The upper end of a hopping robot's leg is an air cylinder whose upper chamber acts as the spring. This cap closes the chamber and hangs the leg from its hip block. One is needed, and it must come off for new seals. Datum: the barrel's end face.

- Barrel: 25 mm bore, 28 mm outside, M28 x 1 over 9 mm, then a groove with a 26.5 x 1 O-ring centred at 9.75 mm.
- Hip block: its underside is 18 mm above the datum. It is 16 mm thick with a 20 mm hole, and an M20 x 1.5 nut, 10 mm high, sits on top.
- Air: a G1/8 elbow with its axis 10 mm above the datum. A relief valve, a pressure sensor and a bleed valve, each M5 with a body up to 10 mm across starting 4 mm from its seat, also need the chamber.
- Loads: 17 bar; 650 N upward at landing; 130 N sideways at the block's pivots, 9 mm above its underside.

All the main faces share one axis, so I turn the cap from 6061-T6 bar, then mill flats and drill the ports in a jig.

A 32 mm skirt screws over the barrel. Its mouth is bored to 28.2 mm with a lead-in, so the O-ring seals beyond the thread. At 17 bar the end force is about 1.05 kN, light for 6.5 mm of M28 thread.

The stud is part of the cap. An 11 mm pilot of 19.95 mm centres it in the block, and the thread starts after a relief groove of 17.7 mm. The side force bends the stud with 130 N × 9 mm = 1.2 N m at most, about 2 MPa in the groove. The landing force goes through the shoulder round the pilot.

A 10 mm passage, 15 mm deep, links all four ports to the chamber. The M5 ports are 38° apart, which leaves almost 3 mm between the fittings' bodies, and each has a flat to seal on. Two flats 28 mm apart take a spanner, once the elbow and the relief valve that sit on them are out.

The part in build123d (millimetres):

```python
"""Leg top cap."""

from types import SimpleNamespace
from build123d import *

PIPE = 9.73
TAP_DRILL = {3: 2.5, 4: 3.3, 5: 4.2, 6: 5.0, 10: 9.0, 28: 27.0, PIPE: 8.8}
RUN_OUT = 2  # drilled depth beyond a blind thread
LEAD = 0.5
LEG_CYL = SimpleNamespace(bore=25, barrel_d=28, barrel_l=319, nose_d=19, nose_l=20, rod_d=10, rod_l=374)
PILOT_PLAY = 0.05
PORT = 5
PORT_THREAD = 5.5
PIPE_THREAD = 7
CAP_D, CAP_L, SKIRT_L, CAP_FLAT, CAP_FLAT_L = 32, 18, 13, 14, 16  # the caps screw over the barrel
SKIRT_D, SKIRT_RELIEF, SKIRT_THREAD_END = 28.2, 2, 8.5
PORT_AT, PASSAGE_D, PASSAGE_L = 10, 10, 15  # from the cap's floor
TAPPINGS, TAPPING_BORE = ((180, CAP_FLAT), (218, 15), (256, 15)), 2  # angle and seat of relief valve, pressure sensor and bleed valve
STUD_D, STUD_L, STUD_PILOT, STUD_RELIEF_D, STUD_RELIEF_W = 20, 32, 11, 17.7, 3
STUD_RECESS_D, STUD_RECESS = 12, 1.5
X = Vector(1, 0, 0)
Z = Vector(0, 0, 1)
UP, DOWN = (Align.CENTER, Align.CENTER, Align.MIN), (Align.CENTER, Align.CENTER, Align.MAX)


def facing(point, normal, x_dir=None):
    """A place on a face, its z along the outward normal."""
    return Plane(origin=point, z_dir=normal, x_dir=x_dir).location


def half_section(points):
    """The (radius, z) outline of a round piece."""
    with BuildSketch(Plane.XZ) as outline:
        Polygon(*points, align=None)
    return outline.sketch


def tapped(size, depth):
    """A blind thread with its pilot hole, at the current locations."""
    Hole(size / 2, depth)
    Hole(TAP_DRILL[size] / 2, depth + RUN_OUT)


def led_in(diameter, depth):
    """A fitting hole with a lead-in, at the current locations."""
    CounterSinkHole(diameter / 2, diameter / 2 + LEAD, depth, 90)


def groove(root_d, outer_d, z, width):
    """The section of a groove centred on z."""
    return half_section([(root_d / 2, z - width / 2), (outer_d / 2, z - width / 2), (outer_d / 2, z + width / 2), (root_d / 2, z + width / 2)])


def flats(sides, z, length):
    """Cuts a flat from z upward at each (angle, distance from the axis)."""
    with Locations([Rot(0, 0, angle) * Pos(distance, 0, z) for angle, distance in sides]):
        Box(CAP_D, CAP_D, length, align=(Align.MIN, Align.CENTER, Align.MIN), mode=Mode.SUBTRACT)


def across(size):
    return ((0, size / 2), (180, size / 2))


def cap():
    """The floor, on which the barrel seats, on z = 0; the skirt toward +z, the G1/8 port toward +x."""
    with BuildPart() as body:
        with Locations((0, 0, SKIRT_L)):
            Cylinder(CAP_D / 2, SKIRT_L + CAP_L, align=DOWN)
            chamfer(body.edges().filter_by(GeomType.CIRCLE), LEAD)
            led_in(SKIRT_D, SKIRT_L - SKIRT_THREAD_END)
            Hole(LEG_CYL.barrel_d / 2, SKIRT_L)
        Cylinder(SKIRT_D / 2, SKIRT_RELIEF, align=UP, mode=Mode.SUBTRACT)
        flats(across(2 * CAP_FLAT), -CAP_L, CAP_FLAT_L)
        with Locations(facing((CAP_FLAT, 0, -PORT_AT), X)):
            Hole(PIPE / 2, PIPE_THREAD)
            Hole(TAP_DRILL[PIPE] / 2, CAP_FLAT)
    return body.part


def tappings():
    return [Rot(0, 0, angle) * facing((seat, 0, -PORT_AT), X, Z) for angle, seat in TAPPINGS]


with BuildPart() as body:
    add(cap())
    with Locations((0, 0, -CAP_L)):
        Cylinder((STUD_D - PILOT_PLAY) / 2, STUD_PILOT, align=DOWN)
    with Locations((0, 0, -CAP_L - STUD_PILOT)):
        Cylinder(STUD_D / 2, STUD_L - STUD_PILOT, align=DOWN)  # M20 x 1.5
    chamfer(body.edges().sort_by(Axis.Z)[0], 2 * LEAD)
    revolve(groove(STUD_RELIEF_D, STUD_D, -CAP_L - STUD_PILOT - STUD_RELIEF_W / 2, STUD_RELIEF_W), Axis.Z, mode=Mode.SUBTRACT)
    with Locations((0, 0, -CAP_L - STUD_L)):
        Hole(STUD_RECESS_D / 2, STUD_RECESS)
    Hole(PASSAGE_D / 2, PASSAGE_L)
    flats(TAPPINGS[1:], -CAP_L, CAP_FLAT_L)
    with Locations(tappings()):
        tapped(PORT, PORT_THREAD)
        Hole(TAPPING_BORE / 2, CAP_FLAT - RUN_OUT)

result = body.part
```
